A hand lever turns a valve's ball through this part, with up to 5 N·m, while 69 bar of water tries to push it out. Heights are from the ball's centre: the ball's slot is 4.6 mm wide with its floor at 9.6 and lies across the pipe when open; a washer, 8.6 by 11.2 mm and 0.8 thick, bears up against the housing at 14.8, round an 8.8 mm hole; packing with an 8.54 mm bore and a gland bored 8.7 reach up to 28.7; and the lever, 2.5 mm thick, rests at 30.5 under an M8 nut 7.5 high, its hole 8.06 mm across with two flats 5.06 apart, parallel to the pipe when open. It can only enter through the housing's 27 mm chamber, and 50,000 are needed a year.

Pressure must never expel the stem, so it goes in from inside and has an 11 mm collar, 2.2 mm wider than the hole above. The collar's top at 14.0 leaves exactly the washer's thickness.

Bright-drawn 304 bar is used for its 400 MPa yield, turned, threaded, milled and tumbled. The shank is 8.5 mm and smooth for the packing.

Above 30.5 it steps down to M8 with flats 5 mm apart, leaving shoulders for the lever to be clamped on. The thread begins 2.3 mm higher, so the lever bears on plain flats: 5,000 / (2 × 3.12²/3 × 2.3) = 335 MPa at the peak.

The 4.5 mm tang is square to the flats and ends at 9.8, clear of the slot's floor. The stem stops at 40.5, flush with the nut. That keeps it to 30.7 mm, so that it can be swung upright inside the housing.

The part in CadQuery (millimetres):

```python
"""Stem."""

import cadquery as cq

SPOT_Z = 14.8
STEM_D = 8.5
STEM_THREAD = 8
STEM_AF = 5
STEM_TOP = 40.5
STEM_CHAMFER = 1
SHANK_CHAMFER = 0.05
TANG_W, TANG_Z, HEAD_D, HEAD_Z = 4.5, 9.8, 11, 12.5
WASHER_T = 0.8
LEVER_Z = 30.5
WASHER_Z = SPOT_Z - WASHER_T

stem = (
    cq.Workplane("XZ")
    .polyline([
        (0, TANG_Z),
        (HEAD_D / 2, TANG_Z),
        (HEAD_D / 2, WASHER_Z),
        (STEM_D / 2, WASHER_Z),
        (STEM_D / 2, LEVER_Z - SHANK_CHAMFER),
        (STEM_D / 2 - SHANK_CHAMFER, LEVER_Z),
        (STEM_THREAD / 2, LEVER_Z),
        (STEM_THREAD / 2, STEM_TOP - STEM_CHAMFER),
        (STEM_THREAD / 2 - STEM_CHAMFER, STEM_TOP),
        (0, STEM_TOP),
    ])
    .close()
    .revolve(360, (0, 0), (0, 1))
)

# tang
tang = (
    cq.Workplane("XY", origin=(0, 0, HEAD_Z))
    .rarray(TANG_W + HEAD_D, 1, 2, 1)
    .rect(HEAD_D, HEAD_D)
    .extrude(TANG_Z - HEAD_Z)
)

# flats for the lever
flats = (
    cq.Workplane("XY", origin=(0, 0, LEVER_Z))
    .rarray(1, STEM_AF + HEAD_D, 1, 2)
    .rect(HEAD_D, HEAD_D)
    .extrude(STEM_TOP - LEVER_Z)
)

result = stem.cut(tang).cut(flats)
```
